- Links a motor-driven crank to a lever that raises a 1000 kg rack by 60 mm.
- Centre distance: 110.5 mm, which sets the ends of the stroke.
- Crank end: a 20 mm pin carrying a spherical plain bearing, 35 mm outside, outer ring 12 mm wide. The crank's disc turns 11 mm from the rod's middle plane.
- Lever end: a 20 mm pin in a fork 22 mm wide, with a wrapped bush 20 x 23 x 20 mm. The fork can float 1 mm either way along the pin's axis.
- Force: up to 13 kN along the rod, with friction, at every lift. The welded shafts may be slightly out of line.
- Indoors, never greased.
- 300 needed each year.

A flat bar with two eyes does the job, so it is cut by laser from 20 mm S355 plate. That thickness fits the 22 mm fork, carries the bush over its full length and leaves 1 mm to the crank's disc. Such plate may be rolled up to 21.3 mm thick, which still enters the fork but, centred on the bearing, would leave only 0.35 mm to the disc. So the bearing is pressed in until its outer ring lies 4 mm below the face toward the disc. That keeps the 1 mm, and the fork floats to suit.

The length sets the ends of the stroke, so both eyes are bored in one set-up. One is 34.96 mm, to press in the 35 mm spherical bearing that takes up the misalignment. The other is 23 mm for the bush. Each has a 0.5 mm lead-in on one side.

The weakest section is beside the bush: (38 − 23) × 20 = 300 mm², or 43 MPa at 13 kN. The bearing's eye is 52 mm across and sees 38 MPa. The bar between is 28 mm wide, at 23 MPa, and runs into the eyes with 20 mm radii because the load comes back at every lift.

CAD program (CadQuery, mm):

```python
"""Connecting rod. The crank's eye is at the origin, the middle plane at z = 10, and the face at z = 20 looks toward the crank's disc."""

import cadquery as cq

LEAD_IN = 0.5
TIGHT = 0.04
EYE_R = 19
LINK_T = 20
TIE_HALF = 14
PIN_BUSH = (20, 23, 20)
ROD_L = 110.5
ROD_BEARING, ROD_EYE_R = (20, 35, 16, 12, 29), 26  # ISO 12240-1 GE20
ROD_SEAT = ROD_BEARING[1] - TIGHT


def waisted_rod(length, first_r):
    """A bar with an eye at each end, the far one of EYE_R."""
    return (
        cq.Workplane("XY")
        .box(length, 2 * TIE_HALF, LINK_T, centered=(False, True, False))
        .pushPoints([(0, 0)])
        .circle(first_r)
        .extrude(LINK_T)
        .pushPoints([(length, 0)])
        .circle(EYE_R)
        .extrude(LINK_T)
        .edges("|Z")
        .filter(lambda e: abs(abs(e.Center().y) - TIE_HALF) < 0.01)
        .fillet(20)
    )


rod = (
    waisted_rod(ROD_L, ROD_EYE_R)
    .faces(">Z")
    .workplane(origin=(0, 0, LINK_T))
    .pushPoints([(0, 0)])
    .hole(ROD_SEAT)
    .pushPoints([(ROD_L, 0)])
    .hole(PIN_BUSH[1])
)

# Only the bores are smaller than the eyes
result = (
    rod.faces(">Z")
    .edges("%CIRCLE")
    .filter(lambda e: e.radius() < EYE_R - 0.01)
    .chamfer(LEAD_IN)
)
```
